- Two of these links form the upper half of a breaker's toggle, one on each side of the cradle. They push between the cradle and the knee.
- Pivot centres are 20.3 mm apart.
- Top: the 3 mm end of a short pin through the cradle. The pin turns with the links and ends 0.6 mm outside them.
- Bottom: a 4 mm knee pin, on which the link turns freely.
- The link's inner face is 1.25 mm from the mid-plane. Main spring coils begin at 3.2 mm and sweep across the top pin.
- At ON the link's edge stops on a fixed round nose, 9.4 mm above the knee and 3.5 mm from the line of centres. The nose pushes with up to 67 N. On a trip the link rolls round it.
- Just before closing, the springs' 292 N runs along the pair: 146 N each, in compression.
- Greased, 10,000 operations, up to 40 °C around the breaker.
- Yearly need: 200,000.

Compression along the link and a side push near its middle suit a flat bar with round ends. It is blanked from 16MnCr5.

- **Thickness:** 1.21 mm. With the top pin's end, this reaches 1.25 + 1.21 + 0.6 = 3.06 mm from the mid-plane, just inside the coils at 3.2 mm. The next gauge, 1.52 mm, would put the pin's end into the spring.
- **Width:** 7 mm, so the edge lies 3.5 mm from the line of centres, where the nose meets it. The edge is straight, so the link can roll round the nose on a trip.
- **Holes:** 3.1 mm at the top, for the pin's end, and 4.1 mm at the knee, for free turning.
- **Strength:** 146 N over 7 x 1.21 mm is 17 MPa. The nose's 67 N bends the link to 338 / 9.9 = 34 MPa.
- **Surface:** wear decides the steel, not strength. The knee hole and the striking edge rub, so the whole link is case hardened and then zinc plated.

The part in CadQuery (millimetres):

```python
"""Upper link."""

import cadquery as cq

THIN = 1.21
UPPER_LINK = 20.3
LINK_W = 7
PIN_D = 4
TAIL_D = 3
PLAY = 0.1

length = UPPER_LINK
foot_d = PIN_D
head_d = TAIL_D

bar = (
    cq.Workplane("XZ")
    .moveTo(0, length / 2)
    .slot2D(length + LINK_W, LINK_W, 90)
    .moveTo(0, 0)
    .circle((foot_d + PLAY) / 2)
    .moveTo(0, length)
    .circle((head_d + PLAY) / 2)
    .extrude(THIN / 2, both=True)
)

result = bar
```
